Housing for the motor that drives a small weed cutter at the end of a mower's arm. Heights are from its underside, on the motor's axis.
- Motor: 27.7 mm across, 37.8 long, shaft down, 10 mm pilot, two M2.5 screws 16 mm apart. Torque 0.02 N m.
- A 24 mm disc turns with the shaft, 0.5 mm below the underside.
- The arm, 30 × 15 mm, meets the housing 66 mm behind the axis and 39 mm up, climbing at 33°. Its tongue, 20 × 10.5 × 12 mm, is bonded in.
- The motor's leads, 2.5 mm thick together, come through the arm.
- A cap closes the top at 50 mm, over an O-ring 31 × 1.5, with a 2.9 mm screw 27 mm behind the axis and 4 mm to one side.
- A guard with a 38.3 mm bore slides on from below, held by an M3 screw at 12 mm.
- Rain and wet clippings. 50 a year.

The shape is a can with a neck, and a lead has to run through both. A PETG print makes the curved bore for the lead in one piece. It is printed with the motor's bore upright, so that the bore comes out round.

The can is 38 mm outside and 28.2 inside. Its 4.9 mm wall leaves room for the brass insert of the guard's screw. The motor stands on a 5 mm floor. Its screw heads sink 2.2 mm into the underside, since the disc turns only 0.5 mm below. Above the motor almost 10 mm stays free under the cap for the leads.

A neck 16 mm wide runs back to the arm. Its socket is 0.4 mm larger than the tongue, for glue, and keeps 2.5 mm of wall on each side.

The lead's bore is 5 mm. At its lowest point a 2.5 mm drain lets water out before it can reach the motor. A rim 31 mm across and 2.2 high centres the cap and carries the O-ring.

The model, in CadQuery:

```python
"""Pod: the housing of the cutter's motor. z runs up the motor's axis from 43 mm below the underside; x points back to the arm."""

import math
import cadquery as cq

BOND = 0.15
ARM_SECTIONS = [(66, 0, 82, 33, 0, 30, 15), (71, 0, 85.3, 34, 0, 30, 15), (72, 0, 86, 35, 0, 29, 13.8), (84, 0, 98, 47, 16, 26, 14), (133, 0, 153, 46, 24, 25, 13), (143, 0, 161, 34, 28, 29, 13), (178, -3, 178, 28, 14, 25, 13)]  # x, y, z, climb, roll, height, thickness
POD_D, POD_Z, POD_FLOOR, POD_SINK = 38, (43, 93), 5, 2.2
NECK, NECK_W, NECK_BLEND = [(10, 70), (16, 68), (53, 56)], 16, 3  # its underside: x, z
POD_SCREW = (27, -4)
POD_RIM = (31, 2.2)
ARM_WAY, TONGUE = 5, (20, 10.5, 12)  # bore for the leads; the arm's tongue in the pod
POD_DRAIN = 2.5
CUTTER_MOTOR = (27.7, 37.8)
CUTTER_SHAFT = (2.3, 11)
CUTTER_HOLES = 16
SLEEVE_SCREW_Z = 55
PETG_PILOT = {2.2: 1.9, 2.9: 2.5}
CLEAR = {2.2: 2.6, 2.5: 2.9, 2.9: 3.4, 3: 3.4, 3.5: 4, 4: 4.5, 4.2: 4.8, 5: 5.5}


def post(xy, d, z):
    """An upright round from z[0] to z[1]."""
    return cq.Workplane("XY", origin=(*xy, z[0])).circle(d / 2).extrude(z[1] - z[0])


def tunnel(a, b, c, d):
    """A bore along a line with a round corner."""
    reach = 2 * d * math.tan((b - a).getAngle(c - b) / 2)
    into = b + (a - b).normalized() * reach
    out = b + (c - b).normalized() * reach
    path = cq.Wire.assembleEdges([
        cq.Edge.makeLine(a, into),
        cq.Edge.makeTangentArc(into, b - a, out),
        cq.Edge.makeLine(out, c),
    ])
    return cq.Workplane(cq.Plane(origin=a, normal=b - a)).circle(d / 2).sweep(path)


def arm_station(x, y, z, climb, roll, *size):
    """A frame on the arm: z along the arm, x over its broad face, y toward its back."""
    return cq.Plane(
        cq.Location((x, y, z))
        * cq.Location((0, 0, 0), (0, 1, 0), -climb)
        * cq.Location((0, 0, 0), (1, 0, 0), -roll)
        * cq.Location((0, 0, 0), (0, 1, 0), 90)
    )


joint = arm_station(*ARM_SECTIONS[0])
low, high = (joint.toWorldCoords((side * ARM_SECTIONS[0][-2] / 2, 0, -BOND)) for side in (1, -1))

# The way of the motor's leads, from the socket to the top of the motor.
pod_way = [joint.toWorldCoords((0, 0, -TONGUE[2] + 1)), cq.Vector(38, 2.5, 76), cq.Vector(11, 2.5, POD_Z[1] - 3.5)]

neck = (
    cq.Workplane("XZ")
    .polyline([*NECK, (low.x, low.z), (high.x, high.z), (high.x - 3, POD_Z[1]), (NECK[0][0], POD_Z[1])])
    .close()
    .extrude(NECK_W / 2, both=True)
    .edges("<Z")
    .fillet(14)
)

pod = (
    neck.union(post((0, 0), POD_D, POD_Z))
    .edges("|Z")
    .filter(lambda e: abs(abs(e.Center().y) - NECK_W / 2) < 0.01 and e.Center().x < POD_D / 2)
    .fillet(NECK_BLEND)
)
screw_boss = cq.Solid.makeCone(4.5, 7.5, 19, cq.Vector(*POD_SCREW, POD_Z[1] - 19), cq.Vector(0, 0, 1))
pod = pod.union(cq.Workplane(obj=screw_boss))

pod = (
    pod.union(post((0, 0), POD_RIM[0], (POD_Z[1], POD_Z[1] + POD_RIM[1])))  # rim that finds the cap
    .cut(post((0, 0), CUTTER_MOTOR[0] + 0.5, (POD_Z[0] + POD_FLOOR, POD_Z[1] + POD_RIM[1])))
    .faces(">Z")
    .edges(cq.selectors.RadiusNthSelector(0))
    .chamfer(0.4)
)

pod = (
    pod.cut(post((0, 0), 10.3, (POD_Z[0] + POD_FLOOR - 2.3, POD_Z[0] + POD_FLOOR)))
    .faces("<Z")
    .workplane(origin=(0, 0, POD_Z[0]))
    .hole(CUTTER_SHAFT[0] + 2, POD_FLOOR)
    .faces("<Z")
    .workplane(origin=(0, 0, POD_Z[0]))
    .pushPoints([(CUTTER_HOLES / 2, 0), (-CUTTER_HOLES / 2, 0)])
    .cboreHole(CLEAR[2.5], 5.4, POD_SINK, POD_FLOOR)
)

pod = pod.cut(post(POD_SCREW, PETG_PILOT[2.9], (POD_Z[1] - 11, POD_Z[1])))
pod = pod.cut(cq.Workplane("XZ", origin=(0, POD_D / 2 + 1, SLEEVE_SCREW_Z)).circle(4 / 2).extrude(7))

socket = (
    cq.Workplane(joint)
    .workplane(offset=-(TONGUE[2] + 0.4))
    .box(TONGUE[0] + 0.4, TONGUE[1] + 0.4, TONGUE[2] + 0.4, centered=(True, True, False))
)
pod = pod.cut(socket).cut(tunnel(*pod_way, ARM_WAY))

drain = pod_way[1]
pod = pod.cut(post((drain.x, drain.y), POD_DRAIN, (drain.z + 1 - 25, drain.z + 1)))

result = pod
```
